The inner tray of a mains power unit carries all its parts and closes both ends of a sleeve-shaped case.

- Datum: the middle of the sleeve's outer underside; x across, y to the rear, z up.
- Room in the sleeve: 152 wide, z = 2 to 46, 255 long. The tray lies on its floor.
- Supply, 320 W, 115 x 215 x 30 mm: M4 screws from below at (±25, -90) and (±25, 60).
- Earth nut for the case, pressed into a 5.4 mm hole at (0, 112).
- Rear end, as (x, z): 40 mm fan at (-29, 24.5), held by M3 screws at (-45, 8.5) and (-13, 40.5); mains inlet with a 47 x 27 mm body at (31, 24.5) and M3 screws 33.5 mm to either side; M12 cable gland at (-62, 20.5); M4 earth stud at (-66, 39.5).
- Air passes from front to rear. Fingers must not reach inside.
- 10,000 a year.

Floor, front grille and rear panel can be one strip of sheet with its ends folded up. I use 1.2 mm 5052-H32, which folds well, punched and bent in a progressive die and then anodised. The bends have a 1.2 mm inside radius.

The tray is 151.4 x 254 mm and reaches up to z = 45.4, so it slides into the sleeve with 0.3 mm at each side and 0.6 mm above.

The front has 41 slots, 2 x 34.5 mm, at a pitch of 3.55 mm. The bars between them are 1.55 mm, wider than the sheet is thick, so they punch cleanly. A 2 mm slot keeps fingers out, and together the slots open about 2,800 mm². Seven slots of the same size serve the fan. Their 480 mm², partly covered by the fan's hub, are the narrowest point of the air path, so the supply's temperature has to be tested.

The inlet gets a 48 x 28 mm window, and the gland a 12.2 mm hole.

The tray carries the mains earth, and anodising insulates. So the earth nut's hole and a spot 10 mm across round it, on top of the floor, must be masked, and the nut is pressed in after anodising. At the earth stud a toothed washer between the rear panel and the inner nut must bite through the film.

CAD program (CadQuery, mm):

```python
"""Power chassis. A tray whose front end is the grille; its rear end takes fan, inlet and gland."""

import cadquery as cq

M3_CLEAR = 3.4
M4_CLEAR = 4.5
FAN_HOLE = 16
POWER_WALL = 2
SHEET, CHASSIS_W, CHASSIS_L, CHASSIS_TOP = 1.2, 151.4, 254, 45.4
GRILLE, GRILLE_PITCH, GRILLE_W, GRILLE_H, GRILLE_Z = 41, 3.55, 2, 34.5, 25.25
SUPPLY_Y, REAR_Z, INLET_X, POWER_FAN_X, INLET_CUT, GLAND = -15, 24.5, 31, -29, (48, 28), (-62, 20.5)
SUPPLY_HOLES = [(x, SUPPLY_Y + y) for x in (-25, 25) for y in (-75, 75)]
POWER_FAN_HOLES = [(POWER_FAN_X + k * FAN_HOLE, REAR_Z + k * FAN_HOLE) for k in (-1, 1)]
INLET_HOLES = [(INLET_X + x, REAR_Z) for x in (-33.5, 33.5)]
EARTH = (-66, 39.5)
CASE_EARTH = (0, 112)
CLINCH_HOLE = 5.4

FAN_SLOT_XS = [POWER_FAN_X + i * GRILLE_PITCH for i in range(-3, 4)]
REAR_HOLES = POWER_FAN_HOLES + INLET_HOLES


def tray(inset):
    """A block with rounded lower ends, `inset` from the outside of the floor and the two ends."""
    bottom = POWER_WALL + inset
    return (
        cq.Workplane("XY", origin=(0, 0, bottom))
        .box(CHASSIS_W, CHASSIS_L - 2 * inset, CHASSIS_TOP - bottom, centered=(True, True, False))
        .edges("|X and <Z")
        .fillet(2 * SHEET - inset)
    )


floor = cq.Workplane("XY", origin=(0, 0, POWER_WALL))
front = cq.Workplane("XZ", origin=(0, -CHASSIS_L / 2, GRILLE_Z))
rear = cq.Workplane("XZ", origin=(0, CHASSIS_L / 2, 0))

inlet = (
    cq.Workplane("XY")
    .box(INLET_CUT[0], SHEET, INLET_CUT[1])
    .edges("|Y")
    .fillet(1)
    .translate((INLET_X, (CHASSIS_L - SHEET) / 2, REAR_Z))
)

chassis = (
    tray(0)
    .cut(tray(SHEET))
    .copyWorkplane(floor)
    .pushPoints(SUPPLY_HOLES)
    .circle(M4_CLEAR / 2)
    .cutBlind(SHEET)
    .copyWorkplane(floor)
    .pushPoints([CASE_EARTH])
    .circle(CLINCH_HOLE / 2)
    .cutBlind(SHEET)
    .copyWorkplane(front)
    .rarray(GRILLE_PITCH, 1, GRILLE, 1)
    .slot2D(GRILLE_H, GRILLE_W, 90)
    .cutBlind(-SHEET)
    .copyWorkplane(rear)
    .pushPoints([(x, GRILLE_Z) for x in FAN_SLOT_XS])
    .slot2D(GRILLE_H, GRILLE_W, 90)
    .cutBlind(SHEET)
    .copyWorkplane(rear)
    .pushPoints(REAR_HOLES)
    .circle(M3_CLEAR / 2)
    .cutBlind(SHEET)
    .copyWorkplane(rear)
    .pushPoints([EARTH])
    .circle(M4_CLEAR / 2)
    .cutBlind(SHEET)
    .copyWorkplane(rear)
    .pushPoints([GLAND])
    .circle(6.1)
    .cutBlind(SHEET)
    .cut(inlet)
)

result = chassis
```
